Between charges, the charging socket of a pool cleaner needs a cover that keeps grit and most of the water out; the socket itself is sealed behind. It sits in a round well that opens downward, 14.1 mm wide at its mouth and 14 mm at its root, in a collar 18.4 mm across, with the socket's 10 mm flange 4 mm inside the mouth. The machine's cover stands on feet that end 2.5 mm below the mouth, wet fingers must be able to pull the piece out, and 50,000 a year are needed for use at 2 m depth in chlorinated water.

A screwed cap would be slow with wet hands, so this is a push-in plug. Silicone keeps its spring in chlorinated water and is pressed in one piece.

The plug is a hollow ring, 14.6 to 14.7 mm across over most of its length, so the well squeezes it by about 0.5 mm. Being hollow, it gives way easily. Its tip narrows to 13.6 mm to find the hole, and at 3.5 mm deep it stops 0.5 mm short of the socket's flange.

A flange of 19 mm covers the collar, and water pressure pushes it home. It is 2 mm thick, which leaves 0.5 mm to the plane of the feet. A tab 7 mm wide reaches 16 mm from the centre, well past the collar, for a finger to pull.

The model, in CadQuery:

```python
"""Socket cap. A silicone plug for the well of the charging socket, with a tab to pull it by.

Drawn upside down: z = 0 is the well's mouth, and the plug, which points up in the machine, points to -Z here.
"""

import cadquery as cq

COLLAR_D = 14

r = COLLAR_D / 2
cap = cq.Workplane("XY").circle(r + 2.5).extrude(2)
tab = cq.Workplane("XY").center((r + 9) / 2, 0).slot2D(r + 9, 7).extrude(2)
plug = (
    cq.Workplane("XZ")
    .polyline([(r - 1.6, -3.5), (r - 0.2, -3.5), (r + 0.3, -2.7), (r + 0.35, 0), (r - 1.8, 0)])
    .close()
    .revolve(360, (0, 0, 0), (0, 1, 0))
)

result = cap.union(tab).union(plug)
```
